- Needed: 3000 a year, ten for each laser cutting machine.
- The post joins the bed's lower sill to the girder above it. Each side has six posts; the front one is a separate design.
- Heights from the floor: top of the sill 215, underside of the girder 400. The sill is 100 square tube with a 5 wall.
- Across the machine, from its centre: the sill's outer face and the girder's are both at 958. A cladding rail, and on three posts an arm for a cable trough, sit against the post in that same plane. Hopper walls stand at 808.
- Downward load, besides the bed's own weight: 4.5 kN, from 1475 N of gantry and half of a 610 kg sheet.
- Lengthwise load: if the gantry overruns, 148 J is stopped in 23 mm on each side. That averages 6.4 kN and peaks at 7.5 kN, shared by six posts.
- Both ends are closed off by their neighbours, and the finished bed goes through a stress-relief furnace.

A post this short is hardly stressed, so I choose it for fit and for common stock. It is the sill's own tube, S235, 100 square with a 5 wall, sawn to 185. Its outer face then lines up with sill and girder, and the cladding rail and trough arms lie flat against it.

The section has 1810 mm² at its weakest, so 4.5 kN gives 2.5 MPa. At the peak of an overrun each post takes about 7500 / 6 = 1250 N. Held at both ends, it bends with 1250 x 185 / 2 = 116,000 N mm, and over a section modulus of 55,300 mm³ that is 2.1 MPa.

Welding shuts both ends. Air trapped inside would build up pressure in the furnace, so one wall has a 10 mm breather, 20 above the foot. It faces the rear, clear of the rail and arms on the outer face. The hole is drilled in a jig before welding, and the post is painted with the bed.

The model, in build123d:

```python
"""Post.

The origin is the middle of its foot, 215 above the floor and 908 from the machine's centre; y points to the rear, z up.
"""

from build123d import *

def both(half):
    return (-half, half)


BED_Z = 600  # top of girders and cross tubes
GIRDER = (150, 200, 6)
TUBE, TUBE_WALL = 100, 5  # sills, posts and cross tubes
SILL_Z = 115
BREATHER = 10  # lets closed tubes breathe in the furnace
UP = (0, 0, 1)
RIGHT = (1, 0, 0)
REAR = (0, 1, 0)
CUT = Mode.SUBTRACT


def profile(axis, at, points):
    plane = {"X": Plane.YZ.offset(at), "Y": Plane.XZ.offset(-at), "Z": Plane.XY.offset(at)}[axis]
    with BuildSketch(plane) as sketch:
        with BuildLine():
            Polyline(*[p[:2] for p in points], close=True)
        make_face()
        for u, v, radius in (p for p in points if len(p) == 3):
            fillet(sketch.vertices().sort_by_distance((u, v, 0))[0], radius)
    return sketch.sketch


def prism(axis, points, span, mode=Mode.ADD):
    extrude(profile(axis, min(span), points), amount=max(span) - min(span), dir={"X": RIGHT, "Y": REAR, "Z": UP}[axis], mode=mode)


def oblong(u, v, *radius):
    return [(u[0], v[0], *radius), (u[1], v[0], *radius), (u[1], v[1], *radius), (u[0], v[1], *radius)]


def rods(axis, centres, d, span, mode=Mode.ADD):
    mid = sum(span) / 2
    with Locations(*[{"X": (mid, u, v), "Y": (u, mid, v), "Z": (u, v, mid)}[axis] for u, v in centres]):
        Cylinder(d / 2, max(span) - min(span), rotation={"X": (0, 90, 0), "Y": (90, 0, 0), "Z": (0, 0, 0)}[axis], mode=mode)


def hollow(axis, u, v, wall, span):
    prism(axis, oblong(u, v, 1.5 * wall), span)
    prism(axis, oblong((u[0] + wall, u[1] - wall), (v[0] + wall, v[1] - wall), 0.5 * wall), span, CUT)


with BuildPart() as post:
    hollow("Z", both(TUBE / 2), both(TUBE / 2), TUBE_WALL, (0, BED_Z - GIRDER[1] - SILL_Z - TUBE))
    rods("Y", [(0, 20)], BREATHER, (0, TUBE), CUT)

result = post.part
```
